- Purpose: keeps coolant mist and swarf out of a robot forearm at its service hatch.
- Position: on the underside of the forearm, between the casting and a flat cover plate.
- Datum: centre of the hatch opening.
- Casting: a flat face left as sand-cast. The opening is 118 × 68 mm with R12 corners. The flat is 108 mm wide and runs at least 79 mm from the centre each way along its length.
- Cover: 3 mm aluminium, 150 × 100 mm, corners R8, held by M5 screws at (±67, ±42).
- Inside: shafts with greased bearings; no pressure.
- Opened now and then for service; the gasket should survive that.
- Quantity: 200 a year.

A sand-cast face is rough and never quite flat, so the rubber has to make up for it. That calls for a soft sheet, 3 mm closed-cell NBR sponge, which closes to 2.25 mm at the screws. NBR withstands both the coolant outside and the grease inside.

The outline matches the cover, 150 × 100 mm with R8 corners, and the inner edge matches the opening. This leaves a band 16 mm wide all round, broad enough to bridge small pits in the casting. The four Ø5.5 holes lie in the corners, 8 mm from the edges, so the straight runs of the band are unbroken.

With screws only in the corners, the long sides are pressed least in their middle, 67 mm from a screw. A solid 2 mm sheet would fail there. To close solid NBR by a fifth takes about 1 MPa, or 16 N per mm of band. Between screws 134 mm apart, half the cover's width (50 × 3 mm, I = 112.5 mm⁴) would bow 5 × 16 × 134⁴ / (384 × 70,000 × 112.5) = 8.5 mm under that load, against a squeeze of 0.4 mm.

The soft sponge closes by a quarter, 0.75 mm, at about 0.035 MPa. The cover then bows about 0.3 mm, which leaves 0.45 mm of squeeze in the middle. The screws are turned only until the corners close to 2.25 mm, and thread lock holds them there. A splash test must settle whether that is enough.

The shape is cut from sheet by a plotter's knife, without a die. A laser won't do, as NBR sponge often contains PVC, which gives off hydrogen chloride when burnt.

The model, in FreeCAD:

```python
"""Hatch gasket."""

import FreeCAD as App
import Part
from FreeCAD import Vector

CLEAR = {4: 4.5, 5: 5.5, 6: 6.6, 8: 9, 10: 11, 12: 13.5, 16: 17.5, 20: 22}  # ISO 273
HATCH_L = 150
HATCH_W = 100
HATCH_RIM = 16
HATCH_GASKET = 3  # soft closed-cell NBR sponge, free; the screws close it to 2.25


def oblong(u0, u1, v0, v1, radius):
    """A plate of the gasket's thickness with rounded corners."""
    plate = Part.makeBox(u1 - u0, v1 - v0, HATCH_GASKET, Vector(u0, v0, 0))
    corners = [e for e in plate.Edges if e.BoundBox.ZLength > HATCH_GASKET / 2]
    return plate.makeFillet(radius, corners)


HATCH_SCREWS = [(u * (HATCH_L / 2 - 8), v * (HATCH_W / 2 - 8)) for u in (-1, 1) for v in (-1, 1)]


def hatch_opening():
    return oblong(HATCH_RIM - HATCH_L / 2, HATCH_L / 2 - HATCH_RIM, HATCH_RIM - HATCH_W / 2, HATCH_W / 2 - HATCH_RIM, 12)


gasket = oblong(-HATCH_L / 2, HATCH_L / 2, -HATCH_W / 2, HATCH_W / 2, 8)
gasket = gasket.cut(hatch_opening())
for x, y in HATCH_SCREWS:
    gasket = gasket.cut(Part.makeCylinder(CLEAR[5] / 2, HATCH_GASKET, Vector(x, y, 0)))

result = gasket
Part.show(result)
```
